Electronics on a spraying drone need a lid against sun, rain and pesticide mist, which a dealer can lift straight off. Heights count from its lower edge, which rests on a foam-topped rim, an octagon 260 mm across the arm faces and 232 across the others. Four 30 mm arm tubes leave through the arm faces, 10 up; separate rubber aprons, 56 wide and 47 high, close round them from inside.

With u and v square to the other faces, a service socket of 21 x 10.5 faces -u at v = -24, 13 up, and a 6 mm lamp sits in the -v face at u = 0, 21 up. The socket ends 1.3 inside the wall, and a separate foam gasket stuck inside the lid presses on its rim. Four 9 mm posts at u = -92, v = 22 and each quarter turn reach 54.5 up and carry the lid: they are cemented under its top, and come off with it once their four thumb screws under the body are undone. The electronics on the body reach 48.5. The yearly need is 300.

ASA stands sunlight without paint, and vacuum forming needs only one raised tool, which suits 300 a year. The lid is 1.5 mm thick and 56 high, so its underside meets the posts at 54.5 and clears the electronics by 6 mm.

Forming over a raised tool asks for draft: the walls lean in by 3° and the top edge is rounded to 5 mm. A seam 48 up is formed as a 0.8 mm step.

The openings are cut after forming. Four slots, 47 wide and 44.5 high, are open at the lower edge, so the lid lifts off over the tubes with the arms in place. The aprons overlap them by 4.5 at each side and 2.5 at the top. The socket's window is 22 x 11.5, which leaves 0.5 all round, and the lamp's hole is 6 mm.

The model, in build123d:

```python
"""Cover."""

from math import cos, radians, sin, sqrt, tan
from build123d import *

BODY_ARM, BODY_SIDE, BODY_CORNER = 130, 116, 8
TRAY_Z = 421
TRAY_H = 7
ARM_SLOT_W, ARM_SLOT_H = 47, 44.5
GASKET_T, GASKET_SQUEEZE = 3, 1  # closed-cell foam
COVER_H, COVER_WALL, COVER_DRAFT, COVER_EDGE = 56, 1.5, 3, 5
COVER_SEAM, COVER_STEP = 48, 0.8  # the seam under the top is formed as a step
COVER_Z = TRAY_Z + TRAY_H + GASKET_T - GASKET_SQUEEZE
TANK_TURN = 45
SOCKET_Y = -24
SOCKET_Z = 443
SOCKET_W = 21
SOCKET_H = 10.5
SOCKET_PLAY, SOCKET_WINDOW_R = 1, 2.5
LAMP_Z = 451
LAMP_D = 6
UP = (Align.CENTER, Align.CENTER, Align.MIN)
QUARTERS = (0, 90, 180, 270)


def turned(point, degrees):
    """A point turned about the upright axis."""
    c, s = cos(radians(degrees)), sin(radians(degrees))
    return (point[0] * c - point[1] * s, point[0] * s + point[1] * c, *point[2:])


def octagon(arm, side, corner, turn=0):
    """The body's outline, with its arm faces on x and y unless it is turned."""
    half = side * sqrt(2) - arm
    with BuildSketch() as outline:
        Polygon(*[turned((arm, y), a + turn) for a in QUARTERS for y in (-half, half)], align=None)
        fillet(outline.vertices(), corner)
    return outline.sketch


def cover_form(inset):
    """The cover as a solid, so far inside its skin; x and y are u and v, and z = 0 is its lower edge."""
    lean, seam = tan(radians(COVER_DRAFT)), COVER_SEAM - inset * tan(radians(22.5))
    with BuildPart() as form:
        for z, step in ((0, 0), (seam, 0), (seam + COVER_STEP, COVER_STEP), (COVER_H - inset, COVER_STEP)):
            inward = inset + step + z * lean
            with BuildSketch(Plane.XY.offset(z)):
                add(octagon(BODY_ARM - inward, BODY_SIDE - inward, BODY_CORNER + 1 - inward, TANK_TURN))
        loft(ruled=True)
        fillet(form.edges().group_by(Axis.Z)[-1], COVER_EDGE - inset)
    return form.part


LAMP_PLACE = Pos(0, -BODY_SIDE + (LAMP_Z - COVER_Z) * tan(radians(COVER_DRAFT)), LAMP_Z - COVER_Z) * Rot(90 - COVER_DRAFT, 0, 0)

with BuildPart() as cover:
    add(cover_form(0))
    add(cover_form(COVER_WALL), mode=Mode.SUBTRACT)
    with PolarLocations(BODY_ARM, 4, TANK_TURN):
        Box(20, ARM_SLOT_W, ARM_SLOT_H, align=UP, mode=Mode.SUBTRACT)
    with BuildSketch(Plane.YZ.offset(-BODY_SIDE)):
        with Locations((SOCKET_Y, SOCKET_Z - COVER_Z)):
            RectangleRounded(SOCKET_W + SOCKET_PLAY, SOCKET_H + SOCKET_PLAY, SOCKET_WINDOW_R)
    extrude(amount=10, both=True, mode=Mode.SUBTRACT)
    with Locations(LAMP_PLACE):
        Cylinder(LAMP_D / 2, 10, mode=Mode.SUBTRACT)

result = cover.part
```
